A child's finger starts and stops a toy robot through this piece, which passes the push to a switch on the circuit board. Above the board, the switch's 2 mm plunger ends at 1.5 mm, moves 0.25 mm and needs 1.6 N. The cover's inner face is at 3.5 mm and its outer face at 5.0 mm, with a 6.0 mm hole centred on the switch; inside, 8.2 mm across is free. The piece must be easy to feel, must not fall out or hold the switch down, and is laid into the upturned cover during assembly. 20,000 a year.

The button has to be trapped, so it is a stepped plug: a 7.4 mm rim under the cover and a 5.6 mm stem through the hole, with 0.2 mm of clearance all round. It drops into the upturned cover from inside and needs no fastening.

It is 5.5 mm tall and stands 2 mm above the cover. With only 0.25 mm of travel it stays proud when pressed. The rim is 1.7 mm thick and leaves 0.3 mm to the cover, so the button floats and never preloads the switch.

A solid plug this thick would sink at the top when moulded. It is cored from below to a 1 mm wall in the stem and a 1.5 mm top, with a 1.2 mm web left across the middle to press the plunger.

ABS is stiff enough for 1.6 N. The top edge is rounded by 0.6 mm for the finger, and the injection mould needs no slides. With straight sides the two pockets beside the web, 4 mm deep, would grip the mould's core, so they have 0.6° of draft, which narrows them by 0.04 mm a side toward the top and thickens the web there to 1.28 mm.

The model, in CadQuery:

```python
"""Start button. z = 0 lies on the switch."""

from math import radians, tan
import cadquery as cq

DRAFT = 0.6
BOX_D = 18
BOX_WALL = 1.5
LID_INSIDE = BOX_D - BOX_WALL
BOARD_TOP = 13
SWITCH_H = 1.5
BUTTON_D, BUTTON_RIM_D, BUTTON_PROUD, BUTTON_PLAY = 5.6, 7.4, 2, 0.3


def lean(height):
    """What a face draws in over that height."""
    return height * tan(radians(DRAFT))


height = BOX_D + BUTTON_PROUD - BOARD_TOP - SWITCH_H
rim_h = LID_INSIDE - BUTTON_PLAY - BOARD_TOP - SWITCH_H
button = (
    cq.Workplane("XZ")
    .polyline(
        [
            (0, 0),
            (BUTTON_RIM_D / 2, 0),
            (BUTTON_RIM_D / 2, rim_h),
            (BUTTON_D / 2 - lean(rim_h), rim_h),
            (BUTTON_D / 2 - lean(height), height),
            (0, height),
        ]
    )
    .close()
    .revolve(360, (0, 0), (0, 1))
    .faces(">Z")
    .edges()
    .fillet(0.6)
)

pocket_sketch = cq.Sketch().circle(BUTTON_D / 2 - 1).rect(BUTTON_D, 1.2, mode="s")
pockets = (
    cq.Workplane("XY")
    .placeSketch(pocket_sketch)
    .extrude(height - 1.5, taper=DRAFT)  # the pockets let go of the mould's core
)

result = button.cut(pockets)
```
